- Job: closes the back of a stepper motor, holds the rear bearing and carries the electronics housing.
- Datum: stator's rear face and the axis; Z to the rear, X right and Y up seen from behind.
- Stator: 56.4 mm square, its corners relieved to 18.5 mm from the axis to clear the mounting screws at (±23.57, ±23.57); 35 H6 bore, 0.075 mm rotor gap.
- Rotor ends at Z −2.5. Its 8 mm shaft runs on through the bell to Z 15, with a magnet to Z 16 that a sensor in the housing reads.
- Bearing 22 × 7 mm from Z 1 to 8, then a spring washer 21.8 × 17 mm, 1.6 mm high, pushing with 60 N. Side load 27 N.
- Insulator, 51 mm octagon with sharp corners, up to Z 6.4.
- Coil board, 50.8 mm octagon with a 37.6 mm bore, top at Z 7.4, stud heads to 8.2; its 10.2 × 5.1 mm pin strip passes rearward at (−1.6, −22.5).
- Four M3 tie screws at (±25.3, ±15.7) reach Z 4.8.
- Housing at Z 11: M3 screws at (25.3, 15.7), (−15.7, 25.3), (−25.3, −15.7), (15.7, −25.3), reaching in to Z 6.4; M2.5 screws at ±(15.2, 24.8). It must be centred and clocked.
- 30,000 needed yearly.

Two sets of screws meet in this bell from opposite sides, and two of their positions coincide. Six threaded M3 holes through the bell serve all eight screws; in the shared holes the tips stay 1.6 mm apart.

The bell is die-cast in aluminium A380 and turned from the stator side in one chucking. That cuts the 34.99 mm register, the 22 mm bearing seat and a 17.5 mm bore on one axis. The register keeps the rotor centred, and the bore centres the housing. The 0.075 mm gap stays open only with close fits: the register is 34.99 js6 (±0.008 mm), so it sits at most 0.017 mm off the stator bore's centre, and its axis lies within a 0.025 mm zone about the seat's. The seat is 22 H6, in which the bearing slides.

- **Washer lip:** 1.4 mm thick. 60 N gives 60 / (π × 22 × 1.4) = 0.6 MPa of shear.
- **Clocking:** the two tie holes that no housing screw enters are reamed to 3.2 mm, 2.5 mm deep, so they need no extra place in the wall.
- **Pins:** a cast window of 12 × 5.9 mm lets the pin strip through.
- **Room:** an octagon 52.6 mm across flats at its cast mouth, with 3° draft, clears the coil board.

The part in CadQuery (millimetres):

```python
"""Rear bell."""

import math
import cadquery as cq

MOTOR_AF = 56.4
RELIEF_AT = 18.5  # walls of the corner reliefs, from the axis
RELIEF_R = 6
EDGE_R = 2.5
SCREW_X, SCREW_Y = 25.3, 15.7
BELL_L = 11
STACK_L = 54
STACK_Z = BELL_L
REAR_Z = STACK_Z + STACK_L
TIE_PLACES = [(sx * SCREW_X, sy * SCREW_Y) for sx in (1, -1) for sy in (1, -1)]
COVER_PLACES = [(SCREW_X, SCREW_Y), (-SCREW_Y, SCREW_X), (-SCREW_X, -SCREW_Y), (SCREW_Y, -SCREW_X)]
TAPPED_PLACES = sorted({*TIE_PLACES, *COVER_PLACES})
M3 = 3
STOCK = 0.4  # left on the castings for turning
DRAFT_IN = 3
BELL_ROOM_AF, BELL_ROOM_R = 52.6, 2  # the cast wall stands clear of the insulators' corners and the coil board
FLOOR_R, POCKET_R = 0.8, 0.5
REAR_FLOOR_Z = 9
REAR_POCKET_Z = 8
HUB_D, HUB_MOUTH_D = 35.8, 31.6
REGISTER_D, REGISTER_IN, REGISTER_CLEAR = 34.99, 1, 0.3
POCKETS, POCKET_ARC = 6, 40
LEAD_IN = 0.3
REAR_BEARING_D = 22
REAR_BEARING_W = 7
WAVE_HIGH = 1.6
REAR_BORE_D = 17.5
DOWEL_HOLE_D, DOWEL_HOLE_DEEP = 3.2, 2.5  # reamed into the two tie holes that no housing screw enters
DOWEL_PLACES = [place for place in TIE_PLACES if place not in COVER_PLACES]
SPACER_SCREW_D = 2.5
SPACER_TAP_DEEP = 6
SPACER_TAP_DRILL = 2.05
SPACER_DRILL_DEEP = 7.5
SPACER_SCREW_PLACES = [(side * 15.2, side * 24.8) for side in (1, -1)]
SHEET = 0.5
PHASE_AT = (-1.6, -22.5)
PHASE_WINDOW = (12, 5.9)
CUP_SHEETS = 23
CUP_L = CUP_SHEETS * SHEET
MAGNET_T = 2
ROTOR_L = 4 * CUP_L + 2 * MAGNET_T
ROTOR_Z = STACK_Z + 1.5  # pushed back, the rotor flattens the wave washer before it meets the rear bell or the sensor
REAR_SLEEVE_L = 3.5
REAR_BEARING_Z = ROTOR_Z + ROTOR_L + REAR_SLEEVE_L
WAVE_Z = REAR_BEARING_Z + REAR_BEARING_W
REAR_BOSS_Z, REAR_LIP_Z = REAR_BEARING_Z - REAR_Z - 0.5, WAVE_Z + WAVE_HIGH - REAR_Z


def lean(height, degrees):
    return height * math.tan(math.radians(degrees))


def outline(across):
    """The square section with its four corner reliefs, which clear the mounting screws."""
    a, r = across / 2, RELIEF_AT
    corners = [(a, -r), (a, r), (r, r), (r, a), (-r, a), (-r, r),
               (-a, r), (-a, -r), (-r, -r), (-r, -a), (r, -a), (r, -r), (a, -r)]
    return (
        cq.Sketch()
        .polygon(corners)
        .vertices("not (>X or <X or >Y or <Y)").fillet(RELIEF_R)
        .reset()
        .vertices(">X or <X or >Y or <Y").fillet(EDGE_R)
        .reset()
    )


def octagon(across, radius):
    corner_r = across / 2 / math.cos(math.pi / 8)
    return cq.Sketch().regularPolygon(corner_r, 8, 22.5).vertices().fillet(radius).reset()


def turned(*points):
    """A solid revolved about Z, from (diameter, z) corners."""
    return (
        cq.Workplane("XZ")
        .polyline([(d / 2, z) for d, z in points])
        .close()
        .revolve(360, (0, 0, 0), (0, 1, 0))
    )


def hub_pocket(z, seat_d):
    """Cored pocket between the bearing boss and the register ring; ribs stay between the pockets."""
    inner, outer = seat_d / 2 + 1.6, HUB_MOUTH_D / 2 - 0.4
    middle, end_r = (inner + outer) / 2, (outer - inner) / 2
    inset = lean(REAR_POCKET_Z - z, 2)
    arc = (
        cq.Workplane("XZ")
        .polyline([(inner, z), (outer, z), (outer - inset, REAR_POCKET_Z), (inner + inset, REAR_POCKET_Z)])
        .close()
        .revolve(POCKET_ARC, (0, 0, 0), (0, 1, 0))
    )
    # half a cone rounds each end
    end = (
        cq.Workplane("XZ", origin=(middle, 0, 0))
        .polyline([(0, z), (end_r, z), (end_r - inset, REAR_POCKET_Z), (0, REAR_POCKET_Z)])
        .close()
        .revolve(180, (0, 0, 0), (0, 1, 0))
    )
    return arc.union(end.mirror("XZ")).union(end.rotate((0, 0, 0), (0, 0, 1), POCKET_ARC))


def edges_at(part, z):
    return part.edges().filter(lambda edge: all(abs(edge.positionAt(t).z - z) < 0.001 for t in (0, 0.5, 1)))


def rear_bell_casting():
    hub_z, boss_z = -REGISTER_IN - STOCK, REAR_BOSS_Z
    seat_d, web_z = REAR_BEARING_D - 2 * STOCK, REAR_LIP_Z - STOCK
    base = cq.Workplane("XY", origin=(0, 0, -STOCK))
    bell = base.placeSketch(outline(MOTOR_AF)).extrude(BELL_L + STOCK, taper=1)
    room = (
        cq.Workplane("XY", origin=(0, 0, -STOCK))
        .placeSketch(octagon(BELL_ROOM_AF, BELL_ROOM_R))
        .extrude(REAR_FLOOR_Z + STOCK, taper=DRAFT_IN)
    )
    bell = bell.cut(room)
    bell = bell.union(turned((0, hub_z), (HUB_D, hub_z), (HUB_D + 2 * lean(REAR_FLOOR_Z - hub_z, DRAFT_IN), REAR_FLOOR_Z), (0, REAR_FLOOR_Z)))
    bell = bell.cut(turned((0, hub_z), (HUB_MOUTH_D, hub_z), (HUB_MOUTH_D - 0.4, boss_z), (seat_d, boss_z), (seat_d - 2 * lean(web_z - boss_z, 2), web_z), (0, web_z)))
    pocket = hub_pocket(boss_z, REAR_BEARING_D + 0.4)
    for k in range(POCKETS):
        bell = bell.cut(pocket.rotate((0, 0, 0), (0, 0, 1), k * 360 / POCKETS))
    bell = edges_at(bell, REAR_FLOOR_Z).fillet(FLOOR_R)
    bell = edges_at(bell, REAR_POCKET_Z).fillet(POCKET_R)
    window = (
        cq.Workplane("XY", origin=(*PHASE_AT, REAR_FLOOR_Z - FLOOR_R))
        .placeSketch(cq.Sketch().rect(*PHASE_WINDOW).vertices().fillet(1).reset())
        .extrude(BELL_L - REAR_FLOOR_Z + FLOOR_R, taper=DRAFT_IN)
    )
    return bell.cut(window)


boss_z, lip_z = REAR_BOSS_Z, REAR_LIP_Z
bell = rear_bell_casting()
# stack face and register
bell = bell.cut(turned((HUB_MOUTH_D - 1, -REGISTER_IN), (REGISTER_D - 2 * LEAD_IN, -REGISTER_IN), (REGISTER_D, LEAD_IN - REGISTER_IN), (REGISTER_D, REGISTER_CLEAR),
                       (HUB_D + 4, REGISTER_CLEAR), (HUB_D + 4, 0), (2 * MOTOR_AF, 0), (2 * MOTOR_AF, -REGISTER_IN - 1), (HUB_MOUTH_D - 1, -REGISTER_IN - 1)))
# bearing seat, and the bore that centres the housing
bell = bell.cut(turned((0, boss_z), (REAR_BEARING_D + 2 * LEAD_IN, boss_z), (REAR_BEARING_D, boss_z + LEAD_IN), (REAR_BEARING_D, lip_z),
                       (REAR_BORE_D, lip_z), (REAR_BORE_D, BELL_L), (0, BELL_L)))
bell = (
    bell.copyWorkplane(cq.Workplane("XY", origin=(0, 0, BELL_L)))
    .pushPoints(TAPPED_PLACES).hole(M3)
    .pushPoints(DOWEL_PLACES).hole(DOWEL_HOLE_D, DOWEL_HOLE_DEEP)
    .pushPoints(SPACER_SCREW_PLACES).hole(SPACER_SCREW_D, SPACER_TAP_DEEP)
    .pushPoints(SPACER_SCREW_PLACES).hole(SPACER_TAP_DRILL, SPACER_DRILL_DEEP)
)

result = bell
```
